To tension a mower's rubber track, the end wheel's axle slides along a 13 mm wide slot in a vertical steel face 65 mm high. This part links the axle's M10 bolt, whose head has a 22 mm flange, to an M10 threaded rod that pushes it along. The rod lies parallel to the face, 24 mm out from it at the height of the bolt, and runs to a fixed lug 78 or 108 mm from the bolt's axis. It pushes with up to 950 N. The part may stand out at most 40 mm from the face, where mud and stones strike it. We need 4,800 a year.

A bolt head on the face and a rod 24 mm out from it call for an angle. I laser-cut it from 4 mm S235 and fold it once, with a 4 mm inner radius. The foot is 38 mm wide, so it bridges the 13 mm slot and spreads the bolt's clamp on both sides of it. Its hole is 11 mm.

The leg stands 40 mm high, 31 mm from the bolt, and the rod is welded to its outer side. The push of 950 N acts 22 mm above the foot's middle plane: 20.9 N m over 101 mm³ is 206 MPa. That is under the 235 MPa yield, before counting the share that the rod takes because nuts clamp it at the lug. The corners are rounded, 6 mm on the foot and 12 mm on the leg.

The part in CadQuery (millimetres):

```python
"""Tension bracket. Lies on the slotted face at z = 0 round the axle bolt, with z pointing out from the face; its rod leaves along x."""

import cadquery as cq

PLATE = 4
M10_CLEAR = 11
BRACKET_W, BRACKET_TAIL, BRACKET_REACH, BRACKET_LEG = 38, 17, 31, 40

bracket = (
    cq.Workplane("XZ")
    .moveTo(-BRACKET_TAIL, 0)
    .lineTo(BRACKET_REACH - 2 * PLATE, 0)
    .tangentArcPoint((BRACKET_REACH, 2 * PLATE), relative=False)
    .lineTo(BRACKET_REACH, BRACKET_LEG)
    .lineTo(BRACKET_REACH - PLATE, BRACKET_LEG)
    .lineTo(BRACKET_REACH - PLATE, 2 * PLATE)
    .tangentArcPoint((BRACKET_REACH - 2 * PLATE, PLATE), relative=False)
    .lineTo(-BRACKET_TAIL, PLATE)
    .close()
    .extrude(BRACKET_W / 2, both=True)
    .edges("|Z and <X")
    .fillet(6)
    .edges("|X and >Z")
    .fillet(12)
    .faces("<Z")
    .workplane(origin=(0, 0, 0))
    .hole(M10_CLEAR)
)

result = bracket
```
